Both wings of a survey drone hang on one carbon joiner tube, which is pushed through the body at every rigging. The part wanted here guides that tube and passes its load to the body.

- Joiner: 35 mm outside diameter, 1300 long. It must slide by hand and carries the wings' bending itself.
- Body: a rib at each side, with its outer face 240 mm from the centreline. The guide ends flush with both faces.
- Locking: an M5 screw enters from above at 215 mm each side of the centreline and drops into a hole in the joiner. Its thread is in a block glued on top of the guide.
- Load: each wing lifts up to 690 N in a 3 g pull-up.
- Room: a fuel tank lies 34 mm below the joiner's axis, and two plywood rails cross 20 mm below that axis.
- Play in this guide should move a wing tip, 1.9 m out, by no more than 2 mm.
- Dust and damp are usual in the field. 100 are needed each year.

The guide must be straight, smooth and wear-resistant, but it need not be a spar, since the joiner can take the bending alone. A stock aluminium tube does this without machining its bore. A bore of 35.3 mm would leave 0.3 mm on the 35 mm joiner. Over the full 480 mm that play tilts the joiner by 0.3/480 either way, which is 1.2 mm up or down at a tip 1.9 m out, or 2.4 mm from stop to stop. This misses the limit by 0.4 mm. The sleeve is therefore stock 1.5 inch telescoping tube with a 0.058 inch wall, which measures 38.1 x 35.15 mm. The play is then 0.15 mm and moves the tip by 1.2 mm in all, within the limit. A joiner must slide through each tube by hand before the tube is fitted.

The sleeve still bends with the joiner. With the lift 0.74 m outside the rib, 690 N gives 510 N m. A carbon joiner of 35 x 29 mm and about 100 GPa would bow 3.8 mm between the ribs under that, far more than the play. By stiffness the sleeve then takes a third, 170 N m, which stresses it to about 115 MPa. Tube of 6061-T6 yields at 240 MPa, so it holds.

One continuous length keeps both ends in line, which two short bushes in separate ribs would not guarantee. Its outside reaches 19 mm below the axis, 15 mm clear of the tank and 1 mm clear of the rails while the wings are unloaded. In a 3 g pull-up sleeve and joiner together bow down by two thirds of 3.8 mm, which is 2.5 mm in the middle and about 2 mm over the rails, 100 to 130 mm from the centreline. The tank stays clear, but the sleeve strikes the rails. Before the rails are fitted, each must get a hollow 2 mm deep and 20 mm wide in its top, under the sleeve. The model below shows neither the rails nor their hollows.

The tube is sawn to 480 mm, and cross holes of 5.5 mm are drilled 25 mm from each end, where the M5 locking screws enter. Anodising protects the bore against damp and sliding wear.

CAD program (CadQuery, mm):

```python
"""Centre sleeve. It runs along Z from one end at z = 0, with the aircraft's centreline at z = 240; Y points up."""

import cadquery as cq

SIDES = (1, -1)  # left and right, or upper and lower
CLEAR = {2: 2.4, 3: 3.4, 4: 4.5, 5: 5.5, 6: 6.6}  # clearance holes, ISO 273 medium
ROOT_X = 240
SLEEVE = (38.1, 35.15)  # outside and bore of stock 1.5 inch telescoping tube with a 0.058 inch wall
KNOB_X = 215

size = SLEEVE
length = 2 * ROOT_X
holes = [ROOT_X + s * KNOB_X for s in SIDES]
hole = CLEAR[5]

result = (
    cq.Workplane("XY")
    .circle(size[0] / 2)
    .circle(size[1] / 2)
    .extrude(length)
    .cut(
        cq.Workplane("XZ")
        .pushPoints([(0, z) for z in holes])
        .circle(hole / 2)
        .extrude(size[0], both=True)
    )
)
```
